Four of these in each feeder, 480 a year, carry the idler shafts' bearings (28 mm outside, 8 wide) and move 3 mm either way to tension a chain, in wet and dirt. Measured from the nominal shaft axis and the frame plate's inner face, the slide works in a window 36 mm high that runs from 24 mm ahead to 55.6 mm behind; the plate is 7.5 mm thick there, with M5 threads 23.5 mm above and below the axis for clamping from outside. An M5 jack screw comes from behind, 4 mm from the inner face, with its tip 27 mm behind the axis; the bearing's outer side must sit 6 mm from the inner face, a cover wall lies 31 mm from it, and a stalled motor pulls each slide forward with 450 N.

The slide has to be guided in the window and clamped on the plate's outside, so it has a tongue and a flange in one piece of 6061. Tongue and bearing seat are milled in one set-up, then the flange.

The tongue is 7.5 mm thick, like the plate, and 35.8 mm high, which leaves 0.2 mm to slide. It reaches 20 mm ahead, so 1 mm is left at full travel, and 37 mm behind, where the M5 thread gives the jack screw 7 mm or more over the whole travel. At 450 N that screw sees about 32 MPa.

The 34 × 58 × 4 mm flange has two slots 5.5 mm wide, with 6 mm between their end centres for the ±3 mm. The seat is 28.02 mm and 6 mm deep, with a 24 mm lip. The form is symmetrical about the jack screw's height, so one piece serves both sides and both levels.

CAD program (build123d, mm):

```python
"""Tension slide. The tongue runs in the frame plate's window; the flange outside is clamped through two slots. Origin on the shaft's axis at the plate's inner face; x runs to the rear and z outward. A sprung shoe presses the upper chain toward the lance; that chain's two slides are set with the shoe down on its stop, so the chain never carries the springs."""

import math
from build123d import *

PITCHES = {3: 0.5, 4: 0.7, 5: 0.8, 6: 1, 8: 1.25}
CLEARANCE = {3: 3.4, 4: 4.5, 5: 5.5, 6: 6.6, 8: 8.4}
FRAME_T = 8
WINDOW_R = 5
BEARING_D = 28
SEAT_DEPTH = 6
LIP_D = 24
SEAT_D, LEAD_IN = BEARING_D + 0.02, 0.5  # H7: the outer rings slide in, and only the turning inner rings are pressed
SLIDE_H, SLIDE_FRONT, SLIDE_REAR, SLIDE_PLAY, SLIDE_TRAVEL = 36, 20, 37, 0.2, 3
STRAP_L = 34
STRAP_H = 58
STRAP_T = 4
SLIDE_SCREW_Z = 23.5
LAND_T = 7.5
JACK_THREAD = 13.5


def path(*corners, close=False):
    """A wire through corners (x, y, z); a fourth size rounds the corner."""
    points, ends = [Vector(c[:3]) for c in corners], []
    for k, (here, corner) in enumerate(zip(points, corners)):
        if len(corner) < 4:
            ends.append([here])
            continue
        back, on = (points[k - 1] - here).normalized(), (points[(k + 1) % len(points)] - here).normalized()
        half, radius = math.radians(back.get_angle(on)) / 2, corner[3]
        ends.append([here + back * radius / math.tan(half), here + (back + on).normalized() * radius * (1 / math.sin(half) - 1), here + on * radius / math.tan(half)])
    edges = []
    for k, end in enumerate(ends):
        if len(end) == 3:
            edges.append(Edge.make_three_point_arc(*end))
        if (close or k + 1 < len(ends)) and (ends[(k + 1) % len(ends)][0] - end[-1]).length > 1e-6:
            edges.append(Edge.make_line(end[-1], ends[(k + 1) % len(ends)][0]))
    return Wire(edges)


def outline(*corners, on=Plane.XY):
    """A face through corners (u, v) of a plane; a third size rounds the corner."""
    return on * Face(path(*[(u, v, 0, *radius) for u, v, *radius in corners], close=True))


def window(u0, u1, v0, v1, radius=0, on=Plane.XY):
    return outline(*[(*corner, radius) if radius else corner for corner in ((u0, v0), (u1, v0), (u1, v1), (u0, v1))], on=on)


def half_section(*corners):
    """Half of a turned piece, through corners (diameter, z); a third size chamfers the corner."""
    points, cut = [Vector(d / 2, z) for d, z, *_ in corners], []
    for k, (here, corner) in enumerate(zip(points, corners)):
        beside = (points[k - 1], points[(k + 1) % len(points)])
        cut += [here + (p - here).normalized() * corner[2] for p in beside] if len(corner) == 3 else [here]
    return outline(*[(p.X, p.Y) for p in cut], on=Plane.XZ)


def hole(at, way, d, depth):
    """Cuts a hole in the part that is being built."""
    add(Solid.make_cylinder(d / 2, depth, Plane(at, z_dir=way)), mode=Mode.SUBTRACT)


def tapped(at, way, size, depth):
    """A blind thread, drilled three pitches deeper."""
    hole(at, way, size, depth)
    hole(at, way, core(size), depth + 3 * PITCHES[size])


def core(size):
    return round(size - PITCHES[size] + 0.01, 1)


def seat(d, depth, lip, through):
    """The room of a bored seat with a lead-in, and of the smaller hole behind it."""
    with BuildPart() as part:
        revolve(half_section((0, 0), (d + 2 * LEAD_IN, 0), (d, LEAD_IN), (d, depth), (lip, depth), (lip, through), (0, through)))
    return part.part


high = (SLIDE_H - SLIDE_PLAY) / 2
with BuildPart() as part:
    extrude(window(-SLIDE_FRONT, SLIDE_REAR, -high, high, WINDOW_R), LAND_T, dir=(0, 0, 1))
    with BuildSketch(Plane.XY.offset(LAND_T)):
        RectangleRounded(STRAP_L, STRAP_H, 5)
        with GridLocations(0, 2 * SLIDE_SCREW_Z, 1, 2):
            SlotCenterToCenter(2 * SLIDE_TRAVEL, CLEARANCE[5], mode=Mode.SUBTRACT)
    extrude(amount=STRAP_T)
    add(seat(SEAT_D, SEAT_DEPTH, LIP_D, LAND_T + STRAP_T), mode=Mode.SUBTRACT)
    tapped((SLIDE_REAR, 0, FRAME_T / 2), (-1, 0, 0), 5, JACK_THREAD)

result = part.part
```
